- Hollow motor shaft of the tool's roll drive in a welding robot's wrist.
- Datum: the reducer's mounting face, positive toward the tool. Parts on the shaft, by bore and place:
  - encoder ring 28 mm, −88 to −80
  - brake hub 29 mm, −72 to −62
  - ball bearing 30 × 42 × 7, −56 to −49
  - magnet rotor 32 mm, −42 to −20
  - wave generator 31 mm, −15 to 3
  - ball bearing 30 × 42 × 7, 4 to 11
- A cable guard tube, 22 mm outside, passes through and turns 50 times slower. They must not touch.
- 0.5 N m continuously, up to 6,000 rpm.
- The rear bearing fixes the shaft lengthwise.
- 12 a year.

Six parts must go on from two ends, so the diameters climb from both ends to one collar. From the front the seats are 30, 31 and 32 mm. From the rear they are 28, 29 and 30 mm. Every part passes freely over the seats before its own.

The collar, 33.6 mm across, lies between the rear bearing and the rotor and locates both.

The bore is 24 mm, which leaves 1 mm round the guard tube. The wall is 3 mm under the bearings and 2 mm at the encoder, ample for 0.5 N m.

The shaft is turned and bored from C45 bar, then the tight seats are ground. Rotor and wave generator have 0.035 mm of interference, because the press fit carries the torque. The bearings get 0.012 mm. Encoder ring and brake hub slip on with 0.04 mm of play and are glued.

CAD program (OpenSCAD, mm):

```openscad
// J6 shaft.

$fn = 96;

RING_TIGHT = 0.012;
PLAY = 0.04;
PRESS = 0.035;
LEAD_IN = 0.3;
SHAFT = 30;
SPIGOT = 15;
STATOR_Z = [-44, -18];
BEARING_Z = [-56, -49];
BRAKE_Z = [-80, -60];
SHAFT_Z = [-90, 11];
SHAFT_WALL = 3;
NOSE_BEARING_Z = 4;

inside = SHAFT - 2 * SHAFT_WALL;
collar = STATOR_Z[0] + 2;

// Seats for encoder ring, brake hub and rear bearing, a collar, then seats for rotor, wave generator and front bearing.
// Each step is [diameter, from z, to z].
steps = [
    [SHAFT - 2 - PLAY, SHAFT_Z[0], BRAKE_Z[0]],
    [SHAFT - 1 - PLAY, BRAKE_Z[0], BRAKE_Z[1] - 2],
    [SHAFT + RING_TIGHT, BRAKE_Z[1] - 2, BEARING_Z[1]],
    [SHAFT + 3.6, BEARING_Z[1], collar],
    [SHAFT + 2 + PRESS, collar, -SPIGOT],
    [SHAFT + 1 + PRESS, -SPIGOT, NOSE_BEARING_Z],
    [SHAFT + RING_TIGHT, NOSE_BEARING_Z, SHAFT_Z[1]]
];

shaft_profile = [
    [inside / 2, SHAFT_Z[0]],
    for (s = steps) each [[s[0] / 2, s[1]], [s[0] / 2, s[2]]],
    [inside / 2, SHAFT_Z[1]]
];

// An anticlockwise profile of [radius, z] with a lead-in on every square outer edge.
function chamfered(profile, size) = let (n = len(profile)) [
    for (k = [0 : n - 1])
        let (
            at = profile[k],
            back = profile[(k + n - 1) % n] - at,
            on = profile[(k + 1) % n] - at
        )
        each cross(on, back) > 0
            ? [at + size * back / norm(back), at + size * on / norm(on)]
            : [at]
];

rotate_extrude()
    polygon(chamfered(shaft_profile, LEAD_IN));
```
